A scoreboard post stands just off the side of an arcade table and is held at two heights. This piece is the upper link between the post and its mounting plate.

The post is a 45 mm square steel tube with 2 mm walls. Its near face is 16.5 mm from the plate, and the two are parallel. The plate is 170 × 90 mm steel with a 30 mm hole in the middle, on the post's centreline, and M8 bolts 60 mm to either side, which need room for a driver and 15 mm washers.

When someone pulls at the top of the scoreboard, the link takes about 710 N, either along its length or sideways. A pull at the scoreboard's far edge adds a moment of up to 76 N m about the vertical. Indoors; 100 a year.

The link is a 16.5 mm length of 45 × 45 × 2 mm S235 tube, sawn square at both ends and welded all round.

Its section follows the post's. With equal widths, the link's sides line up with the post's side walls, so the load passes from wall to wall and does not dent the middle of a 2 mm face. On the plate it leaves 37.5 mm to each bolt's centre, ample for washer and driver.

Strength is no issue. The section modulus is about 4500 mm³, so 76 N m gives 17 MPa. The 710 N adds 6 MPa when it acts sideways, 39 mm from the plate, or 2 MPa along the link, over some 330 mm². A solid block would only add weight and draw heat from the weld. The piece needs no hole or fold, and the saw's length stop sets the only dimension that matters, the distance between post and plate.

The part in FreeCAD (millimetres):

```python
"""Upper arm."""

import FreeCAD as App
import Part
from FreeCAD import Vector

BAND_W = 790
POST = 45
POST_WALL = 2
POST_R = 4
POST_X = -440
PLATE_T = 6


def rounded_box(w, h, r, z0, z1):
    box = Part.makeBox(w, h, z1 - z0, Vector(-w / 2, -h / 2, z0))
    upright = [e for e in box.Edges if abs(e.Vertexes[0].Z - e.Vertexes[-1].Z) > 1e-6]
    return box.makeFillet(r, upright)


def tube(w, h, wall, r, z0, z1):
    outer = rounded_box(w, h, r, z0, z1)
    inner = rounded_box(w - 2 * wall, h - 2 * wall, r - wall, z0, z1)
    return outer.cut(inner)


UPPER_ARM = -BAND_W / 2 - PLATE_T - POST_X - POST / 2

arm = tube(POST, POST, POST_WALL, POST_R, 0, UPPER_ARM)

result = arm
Part.show(result)
```
